Between a 200 V coil and the steel tooth it is wound on, each side of the coil needs insulation of class F, and neighbouring coils must be parted too; a motor has 24 such places, which makes 720,000 a year. Measured from the shaft axis along the tooth's centreline, the coil side lies from 44.45 to 53.25 mm, the yoke begins at 53.5 and the tooth's shoe ends at 44.1; measured across that line, the tooth's flank is at 5.8 mm and the coil lies from 6.05 to 11.55. The next coil is a mirror image across a plane through the axis at 15°, the stack is 36 mm long, and the path over its ends from wire to steel must be at least 2.5 mm.

No more than 0.35 mm is free between wire and steel, so this is a folded sheet and not a moulding. PET film gives the electric strength, and aramid paper on both its faces brings the laminate to class F. It is cut on a steel-rule die and folded warm.

Three folds, each with a 0.5 inside radius, make four legs. Three lie against shoe, tooth and yoke. The fourth stays open while the coil is wound, then closes over the coil's free side, 0.05 short of the slot's middle plane. Its tip comes down beside the end of the shoe leg, so the coil is wrapped all round. The next coil has the same flap, which puts two layers between them.

The liner is 42 long and stands 3 beyond the stack at each end. With its own thickness, that gives 3.25 mm from wire to steel.

CAD program (OpenSCAD, mm):

```openscad
// Slot liner. Wraps one side of a coil: it keeps it off shoe, tooth and yoke, and off the next coil. z = 0 is the middle of the stack.

$fn = 96;

TEETH = 12;
STACK = 36;
TOOTH_W = 11.6;
SLOT_X = 53.5;
// 3.25 of creepage from the wire to the core
LINER_T = 0.25;
LINER_LAP = 3;
LINER_BEND = 0.5;
LINER_FLAP_Y = 11.4;
// the flap over the coil: its distance from the middle of the slot, and its tip
WRAP_GAP = 0.05;
WRAP_R = 45.5;
WIRE_PITCH = 1.1;
ROWS = 8;
COIL_OUT_X = SLOT_X - LINER_T;
COIL_IN_X = COIL_OUT_X - ROWS * WIRE_PITCH;
CHEEK_X = COIL_IN_X - LINER_T;

LINER_L = STACK + 2 * LINER_LAP;

// The arc that rounds a corner, counterclockwise between two angles.
function bend(corner, radius, start, end) =
    let (
        middle = (start + end) / 2,
        centre = corner - radius / cos((end - start) / 2) * [cos(middle), sin(middle)],
        steps = ceil((end - start) * $fn / 360)
    )
    [for (i = [0:steps])
        let (a = start + (end - start) * i / steps)
        centre + radius * [cos(a), sin(a)]];

// The liner's outer face (0) or inner face (its thickness), from the shoe round to the tip of the flap over the coil.
function liner_face(inset) =
    let (
        y = TOOTH_W / 2 + inset,
        gap = WRAP_GAP + inset,
        half = 180 / TEETH,
        radius = LINER_BEND + LINER_T - inset,
        tip = [WRAP_R * cos(half) + gap * sin(half), WRAP_R * sin(half) - gap * cos(half)],
        top = tip.y + (SLOT_X - inset - tip.x) * tan(half)
    )
    concat(
        [[CHEEK_X + inset, LINER_FLAP_Y]],
        bend([CHEEK_X + inset, y], radius, 180, 270),
        bend([SLOT_X - inset, y], radius, 270, 360),
        bend([SLOT_X - inset, top], radius, 0, 90 + half),
        [tip]
    );

function reversed(points) = [for (i = [len(points) - 1:-1:0]) points[i]];

outside = liner_face(0);
inside = liner_face(LINER_T);

linear_extrude(LINER_L, center = true)
    polygon(concat(outside, reversed(inside)));
```
